- 100 a year are needed of this internal gear, the last stage of a wheel hub's reduction. It turns the hub's cover.
- All heights count from the cover's seat face toward the planets.
- Cover: six bosses form a pilot of 166 mm diameter, 3 mm deep. Each has an M4 thread, 7.5 deep, on a circle of 157.
- Planets: three pinions of 18 teeth, module 1.25, 20 degrees, with axes 60 mm from the centre. Their teeth reach from 1.2 to 17 mm.
- The planets' carrier reaches radius 69 up to a height of 1 mm. The planets' larger wheels start at 20 mm, with hubs of 28 mm diameter down to 17.
- The cover is pushed on along the axis, with the mesh out of sight.
- Torque: 51 N m rated, 100 peak, at 57 rpm, in grease.

The centre distance fixes the teeth: 2 x 60 / 1.25 + 18 = 114. At 100 N m each planet pushes with 100 / 0.07125 / 3 = 468 N.

The ring is 10 mm wide. It shares 8.8 mm with the pinions, 6.8 of them at full tooth height once both lead-ins are off. 16MnCr5 is turned from tube, gear-shaped and case hardened; the pilot is ground afterwards, since hardening moves a thin ring. A broach 146 mm across would not pay at 100 a year.

The outside is 166 mm, to suit the pilot. That leaves about 10 mm of wall behind the tooth roots, enough for six 4.5 mm holes on the 157 circle. The screws go in from the planets' side, where their heads have room.

The teeth have a 1 mm chamfer on the end that meets the planets first, so they find the mesh blind. Their tips are cut to 0.9 of the module, which leaves radius 70.1, clear of the carrier.

The part in build123d (millimetres):

```python
"""Ring gear. Its face on the cover's seat lies at z = 36, and the planets come from below: a height in the brief is 36 - z."""

import math
from build123d import *

SLIP = 0.05  # sliding and bonded fits, on the diameter
LEAD = 0.5  # lead-in chamfer
TOOTH_LEAD = 1  # chamfer on the ends of teeth that are meshed blind
CLEAR = {3: 3.4, 4: 4.5, 5: 5.5, 6: 6.6, 10: 11}  # clearance holes
MODULE = 1.25
PRESSURE_ANGLE = 20
BACKLASH = 0.08
RING_TEETH = 114
RING_D = 166
RING_Z = (26, 36)
RING_PCD = 157
RING_SCREWS = 6


def polar(radius, angle):
    return radius * math.cos(math.radians(angle)), radius * math.sin(math.radians(angle))


def ring_of(count, circle, start=0):
    return [polar(circle / 2, start + 360 * k / count) for k in range(count)]


def corners(points):
    """Works a closed list of corners out to (u, v, r), where r is the arc that ends there (anticlockwise above 0).
    A corner's third number is its radius, or its chamfer if below 0."""
    path = []
    for before, here, after in zip([points[-1], *points], points, [*points[1:], points[0]]):
        size = here[2] if len(here) > 2 else 0
        if not size:
            path.append((here[0], here[1], 0))
            continue
        at = Vector(*here[:2])
        back, on = (Vector(*before[:2]) - at).normalized(), (Vector(*after[:2]) - at).normalized()
        reach = -size if size < 0 else size / math.tan(math.acos(back.dot(on)) / 2)
        a, b = at + back * reach, at + on * reach
        path += [(a.X, a.Y, 0), (b.X, b.Y, math.copysign(size, on.cross(back).Z) if size > 0 else 0)]
    return path


def outline(points, plane=Plane.XY):
    """The face inside the corners."""
    path, edges = corners(points), []
    for (u0, v0, _), (u1, v1, r) in zip([path[-1], *path], path):
        a, b = Vector(u0, v0), Vector(u1, v1)
        if r:
            bulge = math.copysign(abs(r) - math.sqrt(r * r - (b - a).length ** 2 / 4), r)
            edges.append(Edge.make_three_point_arc(a, (a + b) / 2 + (b - a).normalized().cross(Vector(0, 0, bulge)), b))
        elif (b - a).length > 1e-6:
            edges.append(Edge.make_line(a, b))
    face = Face(Wire(edges))
    return plane * (face if face.normal_at().Z > 0 else -face)


def section(points):
    """Half section (radius, z) of a round piece."""
    return outline(points, Plane.XZ)


def flank(teeth, radius, thinner):
    """Half the angle of an involute tooth at that radius, in degrees."""
    pressure = math.radians(PRESSURE_ANGLE)
    base = MODULE * teeth / 2 * math.cos(pressure)
    here = math.acos(min(base / radius, 1))
    return math.degrees((math.pi / 2 - thinner / MODULE) / teeth + math.tan(pressure) - pressure - math.tan(here) + here)


def tooth_radii(teeth, inside=False):
    """Root and tip of a gear's outline; for a ring, of the hole in it."""
    pitch = MODULE * teeth / 2
    return (pitch - 0.9 * MODULE, pitch + 1.25 * MODULE) if inside else (pitch - 1.25 * MODULE, pitch + MODULE)


def toothed(teeth, z, inside=False):
    """Outline of a spur gear with a tooth on +x; for a ring, of the hole in it, so that the ring has a gap there."""
    root, tip = tooth_radii(teeth, inside)
    thinner = -BACKLASH if inside else BACKLASH
    foot = max(root, MODULE * teeth / 2 * math.cos(math.radians(PRESSURE_ANGLE)))
    step, edges = 360 / teeth, []
    for k in range(teeth):
        at = lambda radius, side, turn=0: Vector(*polar(radius, (k + turn) * step + side * flank(teeth, radius, thinner)), z)
        middle = 0.6 * foot + 0.4 * tip
        rise = [Edge.make_line(at(root, -1), at(foot, -1))] if foot > root else []
        fall = [Edge.make_line(at(foot, 1), at(root, 1))] if foot > root else []
        edges += [*rise, Edge.make_three_point_arc(at(foot, -1), at(middle, -1), at(tip, -1)), Edge.make_three_point_arc(at(tip, -1), at(tip, 0), at(tip, 1)),
                  Edge.make_three_point_arc(at(tip, 1), at(middle, 1), at(foot, 1)), *fall, Edge.make_three_point_arc(at(root, 1), at(root, 0, 0.5), at(root, -1, 1))]
    return Face(Wire(edges))


def tooth_lead(tip, z, out, way):
    """Half section of what is turned off the teeth's ends; out is 1 for teeth that point outward, way is 1 for the end that looks along +z."""
    return section([(tip - out * TOOTH_LEAD, z), (tip + out, z), (tip + out, z - way * (TOOTH_LEAD + 1))])


def discs(places, diameter, plane=Plane.XY):
    """A pattern of round holes."""
    with BuildSketch(plane, mode=Mode.PRIVATE) as shape:
        with Locations(*places):
            Circle(diameter / 2)
    return shape.sketch


RING_HOLES = ring_of(RING_SCREWS, RING_PCD)
RING_R = (RING_D - SLIP) / 2

with BuildPart() as ring:
    revolve(section([(0, RING_Z[0]), (RING_R, RING_Z[0]), (RING_R, RING_Z[1], -LEAD), (0, RING_Z[1])]), Axis.Z)
    extrude(toothed(RING_TEETH, RING_Z[0], inside=True), RING_Z[1] - RING_Z[0], dir=(0, 0, 1), mode=Mode.SUBTRACT)
    revolve(tooth_lead(tooth_radii(RING_TEETH, inside=True)[0], RING_Z[0], -1, -1), Axis.Z, mode=Mode.SUBTRACT)
    extrude(discs(RING_HOLES, CLEAR[4]), RING_Z[1], mode=Mode.SUBTRACT)

result = ring.part
```
